The front of a serving robot's skirt hides the chassis and takes knocks from chairs and shoes. Heights are from the floor, y from the wheel axle, rearward. It spans 34 to 215 mm high, from a flat front at y −280 round both corners to side panels that begin at y −152, x ±246. Behind it lie two plate edges: 6 mm inside the outer face at 35 to 40 high, and 8 mm inside at 205 to 208. Steel tabs with M4 nuts stand in the corners, 51° off straight ahead, 83 high and 3.7 mm inside the outer face. Straps with M3 nuts stand behind the panels at y −142, 67 and 188 high and 4.2 mm inside the outer face; the panels are thinned to 1.5 mm there. It holds a camera bezel, 177 × 68, centred 168 high; four 10 mm ultrasonic sensors at x ±109 and ±140, 128 high; and a 76 × 19 light in each corner, 126 high. Under the lidar, the lid above reaches down into a dip in the rim, which goes down to 207 high and is 136 mm wide at its foot and 158 at the top. The yearly need is 1,000.

A curved shell with this many seats suits injection moulding. ABS with a 3 mm wall takes knocks. The mould opens forward, so the sides lean out by 0.58° each toward the rear.

A flat front would flex when a chair hits it. Ribs behind it reach up to 16 mm back from the outer face, notched to end 0.3 mm short of the plates' edges; a knock closes that gap and goes into the chassis. They are 1.8 mm thick at the root, 60 % of the wall, to limit sink marks.

At each side two tongues, 19 mm long, run on behind the side panel and are screwed to the straps there, so those screws are hidden. The corners have small flats for the steel tabs, since a curved wall would rock on them. The six screw holes point away from the mould's opening, so they are drilled and countersunk after moulding.

Each ultrasonic sensor sits in a moulded sleeve, 4 mm behind the face, at the bottom of a flared mouth. The bezel's opening is 6 mm smaller all round than the bezel, which covers its edge.

The model, in CadQuery:

```python
"""Front shell."""

from math import cos, radians, sin, tan
import cadquery as cq

HEAVY = 3.04
PLATE = 4.76
WALL, COVER_WALL = 3, 2.5  # the shell, and its laps
SEAM = 0.6  # gap between two covers
CLEAR = {3: 3.4, 4: 4.5, 5: 5.5, 6: 6.6, 8: 9}  # clearance holes, ISO 273 medium
HALF, FRONT, CORNER_R, SEAM_Y = 246, -280, 108, 152
BACK = 375  # the skirt's flat back
SKIRT_PLAN = [(HALF - 1.3, FRONT, CORNER_R), (HALF, -SEAM_Y, 0), (HALF, SEAM_Y, 0), (HALF - 0.5, 200, 80), (89, BACK, 60)]  # right half: x, y, radius
SKIRT_Z0, SKIRT_Z1, RIM_Z, RIM_W, SKIRT_EDGE_R = 34, 212, 215, 14, 4
NOTCH_TOP, NOTCH_FOOT, NOTCH_Z = 79, 68, 207
CAMERA_Z = 168
BEZEL_W = 177
BEZEL_H = 68
BEZEL_LAP = 6
SONAR_X, SONAR_Z, SONAR_D, SONAR_MOUTH, SONAR_SUNK = (-140, -109, 109, 140), 128, 10, 17, 4
CORNER_ANGLE, LENS_Z, LENS_W, LENS_H, CORNER_SCREW_Z = 51, 126, 76, 19, 83
SEAM_SCREW_Z = (67, 188)
LAP_SCREW_Y, LAP_L, LAP_H, LAP_SUNK, LAP_ROOT = -142, 19, 16, 1.8, 40  # the front shell's laps, screwed behind the side panels
SHELL_RIBS_X, SHELL_RIBS_Z, SHELL_RIB_DEEP = (30, 92), (62, 104), 16
LID_Z0 = RIM_Z + 0.2
FLOOR_Z = 40
POST_L = 165
TOP_Z = FLOOR_Z + POST_L + HEAVY
BOTTOM_INSET, TOP_INSET = 6, 8  # from the skirt's outside to the plates' edges
CORNER_PAD_R = 104.3
SIDES = (-1, 1)
UP = (0, 0, 1)
AHEAD = (0, -1, 0)


def symmetric(half):
    return half + [(-x, y, r) for x, y, r in reversed(half)]


def turns(corners):
    """Each corner with the ways in and out of it."""
    spots = [cq.Vector(x, y, 0) for x, y, _ in corners]
    return [(p, (p - spots[k - 1]).normalized(), (spots[(k + 1) % len(spots)] - p).normalized(), corners[k][2]) for k, p in enumerate(spots)]


def inset(corners, by):
    moved = []
    for p, a, b, r in turns(corners):
        q = p + cq.Vector(-a.y - b.y, a.x + b.x, 0) * (by / (1 + a.dot(b)))
        moved.append((q.x, q.y, r and max(r - (by if a.cross(b).z > 0 else -by), 0.5)))
    return moved


def outline(corners, by=0):
    """The wire through the corners, drawn in by so much."""
    bends = []
    for p, a, b, r in turns(inset(corners, by)):
        half = a.getAngle(b) / 2
        middle = p + (b - a).normalized() * (r * (1 / cos(half) - 1))
        bends.append((p - a * (r * tan(half)), middle, p + b * (r * tan(half)), r))
    edges = []
    for k, (start, middle, end, r) in enumerate(bends):
        last = bends[k - 1][2]
        if (start - last).Length > 1e-6:
            edges.append(cq.Edge.makeLine(last, start))
        if r:
            edges.append(cq.Edge.makeThreePointArc(start, middle, end))
    return cq.Wire.assembleEdges(edges)


def drafted(corners, rows, place=cq.Location()):
    """A loft through the outline at each (height, inset)."""
    wires = [outline(corners, by).moved(place * cq.Location((0, 0, z))) for z, by in rows]
    return cq.Workplane(obj=cq.Solid.makeLoft(wires, True))


def round_level(body, z, r):
    """Round the edges that lie flat at that height."""
    return body.edges().filter(lambda e: abs(e.Center().z - z) < 0.01).fillet(r)


def turned(profile):
    """A solid turned about z from its (radius, height) points."""
    return cq.Workplane("XZ").polyline(profile).close().revolve(360, (0, 0, 0), (0, 1, 0)).val()


def facing(point, way):
    """A place whose z points that way; on an upright face its y points up."""
    way = cq.Vector(*way).normalized()
    return cq.Location(cq.Plane(point, cq.Vector(*UP).cross(way), way))


def on_skirt(side, stretch, along, z):
    """On a straight stretch of the skirt, so far along from its front end."""
    (x0, y0, _), (x1, y1, _) = SKIRT_PLAN[stretch:stretch + 2]
    way = cq.Vector(x1 - x0, y1 - y0, 0).normalized()
    return facing((side * (x0 + way.x * along), y0 + way.y * along, z), (side * way.y, -way.x, 0))


def in_corner(side, z):
    """At the centre of a front corner's curve, looking out through its light."""
    x, y, _ = inset(PLAN, CORNER_R)[0]
    return facing((side * x, y, z), (side * sin(radians(CORNER_ANGLE)), -cos(radians(CORNER_ANGLE)), 0))


PLAN = symmetric(SKIRT_PLAN)
FRONT_FACE = facing((0, FRONT, 0), AHEAD)
CORNER_SCREWS = [in_corner(s, CORNER_SCREW_Z) * cq.Location((0, 0, CORNER_R)) for s in SIDES]
LAP_SCREWS = [on_skirt(s, 0, LAP_SCREW_Y - FRONT, z) * cq.Location((0, 0, -LAP_SUNK)) for s in SIDES for z in SEAM_SCREW_Z]


def skirt(y0, y1):
    """The teal shell between two cross planes."""
    room = drafted(PLAN, [(SKIRT_Z0 - 1, WALL), (SKIRT_Z1 - 2.5, WALL), (RIM_Z - WALL, RIM_W), (RIM_Z + 1, RIM_W)])
    room = round_level(room, SKIRT_Z1 - 2.5, WALL / 2)
    body = drafted(PLAN, [(SKIRT_Z0, 0), (SKIRT_Z1, 0), (RIM_Z, RIM_W + 1)])
    body = round_level(body, SKIRT_Z1, SKIRT_EDGE_R)
    span = cq.Workplane("XY", origin=(0, y0, 0)).box(3 * HALF, y1 - y0, 2 * RIM_Z, centered=(True, False, False))
    return body.cut(room).intersect(span)


def countersink(thread):
    """For ISO 10642 heads."""
    head, clear = 2.24 * thread, CLEAR[thread]
    return turned([(0, -5), (clear / 2, -5), (clear / 2, (clear - head) / 2), (head / 2 + 1, 1), (0, 1)])


def notch():
    """The dip in the skirt's rim under the lidar."""
    return drafted(symmetric([(NOTCH_FOOT, NOTCH_Z, 6), (NOTCH_TOP, LID_Z0, 0)]), [(-20, 0.2), (1, -0.2)], FRONT_FACE)


def lap(side, z):
    """A tongue that runs on from the front shell's edge into a rebate of the side panel."""
    edge, lean = -SEAM_Y - SEAM / 2, (HALF - SKIRT_PLAN[0][0]) / (-SEAM_Y - FRONT)
    tip, root, h = edge + LAP_L, edge - LAP_ROOT, LAP_H / 2
    inner = [(HALF - LAP_SUNK - COVER_WALL + (y + SEAM_Y) * lean, y) for y in (tip, root)]
    outer = [(HALF - 2.6, root + 10), (HALF - LAP_SUNK + 0.2, edge), (HALF - LAP_SUNK, tip)]
    upright = (
        cq.Workplane("YZ")
        .polyline([(root, z - h - 1), (tip, z - h), (tip, z + h), (root, z + h + 1)])
        .close()
        .extrude(HALF, both=True)
    )
    return (
        cq.Workplane("XY", origin=(0, 0, z))
        .polyline([(side * x, y) for x, y in inner + outer])
        .close()
        .extrude(LAP_H, both=True)
        .intersect(upright)
    )


def bar(x, z, start, end):
    """A drafted bar on the front face, from (height, w, h) to a greater height."""
    (z0, w0, h0), (z1, w1, h1) = start, end
    return (
        cq.Workplane("XZ", origin=(x, FRONT, z))
        .workplane(offset=z0)
        .rect(w0, h0)
        .workplane(offset=z1 - z0)
        .rect(w1, h1)
        .loft(ruled=True)
    )


def front_ribs():
    """Behind the flat front; they pass a knock on to the edges of both plates."""
    foot, top = SKIRT_Z0 + 2, TOP_Z + 0.5
    ribs = cq.Workplane("XY")
    for z in SHELL_RIBS_Z:
        ribs = ribs.add(bar(0, z, (2 - SHELL_RIB_DEEP, 250, 1.4), (0.5 - WALL, 270, 1.8)))
    for x, end in zip(SHELL_RIBS_X, (SHELL_RIBS_Z[-1], top)):
        for s in SIDES:
            ribs = ribs.add(bar(s * x, (end + foot) / 2, (-SHELL_RIB_DEEP, 1.4, end - foot - 1), (0.5 - WALL, 1.8, end - foot)))
    ribs = ribs.combine()
    for z, by in ((FLOOR_Z - PLATE / 2, BOTTOM_INSET), (TOP_Z - HEAVY / 2, TOP_INSET)):
        ribs = ribs.cut(bar(0, z, (-SHELL_RIB_DEEP - 1, 2 * HALF, 10), (0.3 - by, 2 * HALF, 8)))
    return ribs


shell = skirt(FRONT - 1, -SEAM_Y - SEAM / 2).cut(notch())
shell = shell.cut(
    cq.Workplane("XZ", origin=(0, FRONT, CAMERA_Z))
    .slot2D(BEZEL_W - 2 * BEZEL_LAP, BEZEL_H - 2 * BEZEL_LAP)
    .extrude(5, both=True)
)

sonar_boss = turned([
    (0, -13),
    ((SONAR_D + 4) / 2, -13),
    ((SONAR_D + 5) / 2, -SONAR_SUNK - 2.5),
    ((SONAR_MOUTH + 4) / 2, -2),
    (0, -2),
])
sonar_bore = turned([
    (0, -14),
    ((SONAR_D + 0.2) / 2, -14),
    (SONAR_D / 2, -SONAR_SUNK),
    ((SONAR_D + 1.5) / 2, -SONAR_SUNK),
    ((SONAR_MOUTH + 1) / 2, 0.7),
    (0, 0.7),
])
sonars = [FRONT_FACE * cq.Location((x, SONAR_Z, 0)) for x in SONAR_X]
for place in sonars:
    shell = shell.union(cq.Workplane(obj=sonar_boss.moved(place)))
for place in sonars:
    shell = shell.cut(cq.Workplane(obj=sonar_bore.moved(place)))

for side in SIDES:
    shell = shell.cut(
        cq.Workplane(cq.Plane(in_corner(side, LENS_Z)))
        .workplane(offset=CORNER_R - 14)
        .slot2D(LENS_W + 0.4, LENS_H + 0.4)
        .extrude(20)
    )
    shell = shell.union(  # a flat for the steel tab
        cq.Workplane(cq.Plane(in_corner(side, CORNER_SCREW_Z)))
        .workplane(offset=CORNER_PAD_R)
        .rect(25, 20)
        .extrude(1.5)
    )

shell = shell.union(front_ribs())
for side in SIDES:
    for z in SEAM_SCREW_Z:
        shell = shell.union(lap(side, z))

for places, thread in ((CORNER_SCREWS, 4), (LAP_SCREWS, 3)):
    for place in places:
        shell = shell.cut(cq.Workplane(obj=countersink(thread).moved(place)))

result = shell
```
